A drone's freight hatch is held by four screws that come in level through the fuselage's sides. Design the piece that hangs from the hatch and receives one of them.

The datum is the screw's axis. The hatch has a flat plywood ring, 3 mm thick, whose underside is 11 mm above the axis; the ring can be slotted. The fuselage wall is 4.5 mm thick, and the piece hangs 0.3 mm inside it. The thread is a pronged M4 T-nut, pressed in from the inner face: barrel 5.5 mm across and 6 mm long, flange 15 mm across.

Suction on the hatch pulls each piece upward with about 40 N. The hatch is taken off before every flight. 48 are needed a year.

The T-nut sets the thickness: its barrel is 6 mm long, so 6 mm plywood holds it fully without letting it stand out towards the fuselage wall. The tab is laser-cut, with a 5.5 mm hole for the barrel.

It is 26 mm wide, which leaves 5.5 mm of wood on each side of the flange. Above, its shoulders meet the ring's underside, and a tongue 18 mm wide rises 3 mm through the ring's slot, flush with its top. Glue round the tongue covers 2 x (18 + 6) x 3 = 144 mm², so 40 N is about 0.3 MPa.

When the hatch pulls up, the screw bears on the lower side of the hole. I therefore leave 14 mm from the axis to the lower edge, or 11 mm of solid wood. The two lower corners are cut off at 45 degrees.

The part in FreeCAD (millimetres):

```python
"""Hatch tab."""

import FreeCAD as App
import Part
from FreeCAD import Vector

PLY = 3
PLATE = 6
TEE_NUT = 5.5, 15, 6  # M4: barrel, flange, length
HATCH_SCREW_Z = 219
HATCH_Z = 230

rise = HATCH_Z - HATCH_SCREW_Z
points = [
    (-13, rise), (-13, -8), (-7, -14), (7, -14), (13, -8), (13, rise),
    (9, rise), (9, rise + PLY), (-9, rise + PLY), (-9, rise),
]
outline = Part.makePolygon([Vector(x, y, -PLATE / 2) for x, y in [*points, points[0]]])
tab = Part.Face(outline).extrude(Vector(0, 0, PLATE))
hole = Part.makeCylinder(TEE_NUT[0] / 2, PLATE + 2, Vector(0, 0, -PLATE / 2 - 1))

result = tab.cut(hole)
Part.show(result)
```
